Inside a fire robot, an 80 L/s feed must turn from level to straight up under the deck. You design the piece that makes the turn.

The level pipe is 114.3 x 4 stainless steel, with its axis 402 mm above the ground. The upright pipe is the same size, and ends in a flange socket 7 mm deep, bevelled at its mouth from 120.8 to 114.8 mm bore over 3 mm, whose seat is at 470 mm. So only 68 mm lie between the level axis and the upright pipe's end. Both pipes can be cut to any length or angle and are welded to your piece.

Pressure reaches 16 bar. We build 200 robots a year, with one turn in each.

A height of 68 mm decides this. Even a short-radius DN100 elbow needs about 102 mm from its axis to its end, so bought elbows are out. One square mitre would fit but turns the water through 90° at a single edge.

I put a short segment between the pipes, so the water turns twice by 45°. It is sawn from the same 114.3 x 4 pipe in 304, with both ends cut at 22.5°, and needs no tooling.

The length along its axis is 56 mm. On the inside of the turn that leaves 56 - 114.3 × tan 22.5° = 8.7 mm between the two welds. The segment rises 39.6 mm, so the upright pipe keeps 28.4 mm on its axis and 4.7 mm on its short side. A longer segment would take that last strip away; a shorter one would bring its own welds together. The strip is shorter than the socket is deep, so there the upper weld lies 7 - 4.7 = 2.3 mm inside the socket. The bevel clears the segment by only 0.7 mm, which leaves no room for a bead outside, so the upright pipe's two seams are TIG welded from inside.

Hoop stress at 16 bar is 1.6 × 106.3 / 8 = 21 MPa, which leaves room for the higher stress at the mitres.

CAD program (build123d, mm):

```python
"""Pipe mitre. z runs along its own axis, from 0 where that meets the level pipe's axis; the inside of the turn is at +x."""

import math
from build123d import *

DECK_Z = 490
DECK_T = 10
PIPE_D, PIPE_WALL, PIPE_Z, PIPE_END, MITRE_L = 114.3, 4, 402, -640, 56  # DN100 pipe
MITRE_RISE = MITRE_L * math.sin(math.radians(45))
PIPE_FLANGE_T = 17
SOCKET_L = 7
FLANGE_Z = DECK_Z - DECK_T - PIPE_FLANGE_T
STUB_L = FLANGE_Z + SOCKET_L - PIPE_Z - MITRE_RISE
INLET_DROOP = 5
PAN_Y = 160


def outline(points, plane=Plane.XY):
    """A polygon; a third number rounds that corner."""
    with BuildSketch(plane) as sketch:
        Polygon(*[p[:2] for p in points], align=None)
        for u, v, radius in (p for p in points if len(p) > 2):
            fillet(sketch.vertices().sort_by_distance((u, v, 0))[0], radius)
    return sketch.sketch


def stepped(start, outside, bore=(), edge=0.5):
    """The half section of a turned piece from z = start. A step is (diameter, to z), a cone (diameter, to z, end diameter). Corners that face an end get a lead-in."""
    def flank(steps, way):
        points, z = [], start
        for k, (d, to, *cone) in enumerate(steps):
            first, last = d / 2, (cone[0] if cone else d) / 2
            proud = lambda others: edge and d and not cone and all(way * (d - v) >= 2 * edge + 0.2 for o in others for v in (o[0], *o[2:]))
            points += [(first - way * edge, z), (first, z + edge)] if proud(steps[:k]) else [(first, z)]
            points += [(last, to - edge), (last - way * edge, to)] if proud(steps[k + 1:]) else [(last, to)]
            z = to
        return points
    points = flank(outside, 1) + flank(bore or [(0, outside[-1][1])], -1)[::-1]
    return outline(list(dict.fromkeys(points)), Plane.XZ)


def pipe(d, wall, length, start=0.0, end=0.0):
    """A pipe along z whose ends are mitred about y."""
    with BuildPart() as part:
        revolve(stepped(-d, [(d, length + d)], [(d - 2 * wall, length + d)], 0), Axis.Z)
        split(bisect_by=Plane(Rot(0, -start, 0)), keep=Keep.TOP)
        split(bisect_by=Plane(Pos(0, 0, length) * Rot(0, -end, 0)), keep=Keep.BOTTOM)
    return part.part


MAIN_L = PAN_Y - MITRE_RISE - PIPE_END
PIPE_CUTS = {"main": (MAIN_L, -INLET_DROOP, -22.5), "mitre": (MITRE_L, 22.5, -22.5), "stub": (STUB_L, 22.5, 0)}

result = pipe(PIPE_D, PIPE_WALL, *PIPE_CUTS['mitre'])
```
